Please design the drum of a small load brake in a seat-lift column. It sits round a screw journal of 14.94 and carries the seat's weight: 1,500 N, or 3,300 N when the motor stalls.

Take the thrust bearing's washer, 15 × 28, as the datum face. The drum stands on it. A lined friction washer, 16 × 30, bears on its other end, 11 mm up. A wrap spring of 2 mm wire grips its outside; the coil sits at 26 inside, 0.65 wider than when free, and reaches from 0.2 to 10.6 mm above the datum.

When the seat rises, the drum turns with the screw at 168 rpm and slips in the spring with 0.25 N m. When it sinks, the spring holds the drum against up to 2.2 N m, and the journal turns inside it. Everything runs in grease. We build 300 columns a year, with one drum in each.

Every lift rubs the spring round the drum, and every descent turns the journal in its bore. Wear decides the material: 16MnCr5, turned, case-hardened, then ground on drum, bore and both faces.

The shape is a plain ring. The outside is 26, where the coil grips. The length of 11 covers the coil and fills the space between thrust washer and friction washer. The bore of 15 leaves 0.06 on the journal, so the drum is centred but free. It has no key or flat, since it must turn apart from the screw.

All four edges have 0.5 chamfers, which help the spring over the end and keep burrs off the washers. The lined washer then bears between 16 and 25 across: 290 mm², so 1,500 N presses it with 5.2 MPa, and a stall with 11.4. Grinding the faces keeps that pressure even.

The part in build123d (millimetres):

```python
"""Brake hub."""

from math import hypot
from build123d import *

LEAD_IN = 0.5
THRUST_BORE = 15
HUB_L = 11
DRUM_D = 26


def chamfered(corners):
    """A turned contour as (diameter, z) points, from corners (diameter, z) or (diameter, z, chamfer)."""
    points = []
    for n, (d, z, *size) in enumerate(corners):
        if not size:
            points.append((d, z))
            continue
        for other_d, other_z, *_ in (corners[n - 1], corners[(n + 1) % len(corners)]):
            share = size[0] / hypot((other_d - d) / 2, other_z - z)
            points.append((d + (other_d - d) * share, z + (other_z - z) * share))
    return points


def half_section(corners):
    """The sketch that is revolved about z."""
    with BuildSketch(Plane.XZ) as section:
        Polygon(*[(d / 2, z) for d, z in chamfered(corners)], align=None)
    return section.sketch


HUB_OUTSIDE = [(DRUM_D, HUB_L, LEAD_IN), (DRUM_D, 0, LEAD_IN)]
HUB_INSIDE = [(THRUST_BORE, 0, LEAD_IN), (THRUST_BORE, HUB_L, LEAD_IN)]

with BuildPart() as hub:
    revolve(half_section(HUB_OUTSIDE + HUB_INSIDE), Axis.Z)

result = hub.part
```
